Five times a year we need the small gear on the motor of a turning plant stand.

Measure from the motor's mounting face, downward. The shaft is 5 mm across and 23.5 mm long, with a flat 2 mm from its axis. A plate and its nest cover the first 3 mm; below them a 25 mm hole must let the gear through, as it is lowered in together with the motor. The mating gear is fixed: 56 teeth, module 1.5, 20°, profile shift -0.3, thinned by 0.45 mm, with its teeth from 12.5 to 24.5 mm down. The centres are 51 mm apart and may close by 0.7 mm.

The motor holds up to 0.175 N m, in both directions. The technician fits the gear with hand tools and may need to take it off again.

Centres of 51 mm and 56 mating teeth at module 1.5 leave 12 teeth. So few would be undercut; a profile shift of +0.3 just avoids that, since (17 - 12) / 17 = 0.29. The tooth load is 0.175 / 0.009 = 19.4 N, low enough for solid printed PETG.

The teeth are 12 mm high and chamfered at the lower end, which meets the fixed gear first. They are thinned by only 0.1 mm, since the fixed gear's 0.45 mm gives the rest of the play.

Above them is a hub 22 mm across and 8 mm high, which still passes the 25 mm hole. A D-shaped bore carries the torque. An M3 set screw presses on the flat and runs in a steel nut dropped into a slot, because a thread in plastic would strip when the pinion is refitted. It prints on its hub, teeth up, in 0.1 mm layers.

The part in build123d (millimetres):

```python
"""Pinion. D-bore for the motor's shaft; the set screw's nut drops into a slot in the hub.

z = 0 is the lower end of the teeth, 23.5 mm below the motor's mounting face; z points up, toward the motor."""

from math import acos, cos, degrees, pi, radians, sin, tan
from build123d import *

LEAD_IN = 0.6
PUSH = 0.3
CLOSE = 0.2  # play of the bore on the shaft's diameter
CLEAR_M3 = 3.4
MODULE = 1.5
PINION_TEETH = 12
SHIFT = 0.3
DEDENDUM = 1.5
FACE = 12
PINION_THINNING = 0.1
TOOTH_LEAD = 1.5
HUB_D = 22
HUB_H = 8
HUB_NUT_R = 4.2
SHAFT_D = 5
SHAFT_FLAT = 2
UP = (Align.CENTER, Align.CENTER, Align.MIN)


def polar(r, angle):
    return r * cos(radians(angle)), r * sin(radians(angle))


def rim(part, z):
    """The edges that lie at height z."""
    return part.edges().filter_by(lambda e: abs(e.bounding_box().min.Z - z) < 1e-3 and e.bounding_box().size.Z < 1e-3)


def turned(points):
    """A half section (r, z) to revolve about Z."""
    with BuildSketch(Plane.XZ) as section:
        Polygon(*points, align=None)
    return section.sketch


def spur(teeth, shift, thinning, first):
    """Outline of a 20 degree involute spur gear whose first tooth points at that angle."""
    pitch, pressure = MODULE * teeth / 2, radians(20)
    base, tip, root = pitch * cos(pressure), pitch + MODULE * (1 + shift), pitch - MODULE * (DEDENDUM - shift)
    thick = MODULE * (pi / 2 + 2 * shift * tan(pressure)) - thinning
    start = max(base, root)

    def half(r):
        a = acos(min(base / r, 1))
        return degrees(thick / (2 * pitch) + tan(pressure) - pressure - tan(a) + a)

    radii = [start + (tip - start) * k / 4 for k in range(5)]
    with BuildSketch() as tooth:
        with BuildLine():
            for side in (-1, 1):
                Spline([polar(r, side * half(r)) for r in radii])
            ThreePointArc(polar(tip, -half(tip)), (tip, 0), polar(tip, half(tip)))
            Polyline(polar(start, -half(start)), polar(root - MODULE, -half(start)), polar(root - MODULE, half(start)), polar(start, half(start)))
        make_face()
    with BuildSketch() as outline:
        Circle(root)
        with PolarLocations(0, teeth, first):
            add(tooth.sketch)
    return outline.sketch


def tooth_lead(teeth, shift, z, way):
    """The ring that chamfers the teeth's ends at height z; way: toward the teeth."""
    tip = MODULE * (teeth / 2 + 1 + shift)
    return turned([(tip - TOOTH_LEAD, z), (tip + 1, z), (tip + 1, z + way * (TOOTH_LEAD + 1))])


top, screw_z = FACE + HUB_H, FACE + HUB_H / 2
with BuildPart() as pinion:
    extrude(spur(PINION_TEETH, SHIFT, PINION_THINNING, 180 / PINION_TEETH), amount=FACE)
    revolve(tooth_lead(PINION_TEETH, SHIFT, 0, 1), Axis.Z, mode=Mode.SUBTRACT)
    with Locations((0, 0, FACE)):
        Cylinder(HUB_D / 2, HUB_H, align=UP)
    chamfer(rim(pinion.part, top), LEAD_IN)
    with BuildSketch():
        Circle((SHAFT_D + CLOSE) / 2)
        with Locations((SHAFT_FLAT + CLOSE / 2, 0)):
            Rectangle(SHAFT_D, SHAFT_D, align=(Align.MIN, Align.CENTER), mode=Mode.SUBTRACT)
    extrude(amount=top, mode=Mode.SUBTRACT)
    chamfer(pinion.faces().sort_by(Axis.Z)[-1].inner_wires()[0].edges(), 0.4)
    with BuildSketch(Plane.YZ.offset(HUB_NUT_R - PUSH)):
        with Locations((0, screw_z)):
            RegularPolygon((5.5 + PUSH) / 2, 6, major_radius=False, rotation=30)
            Rectangle(5.5 + PUSH, HUB_H, align=(Align.CENTER, Align.MIN))
    extrude(amount=2.4 + PUSH, mode=Mode.SUBTRACT)
    with BuildSketch(Plane.YZ):
        with Locations((0, screw_z)):
            Circle(CLEAR_M3 / 2)
    extrude(amount=HUB_D, mode=Mode.SUBTRACT)

result = pinion.part
```
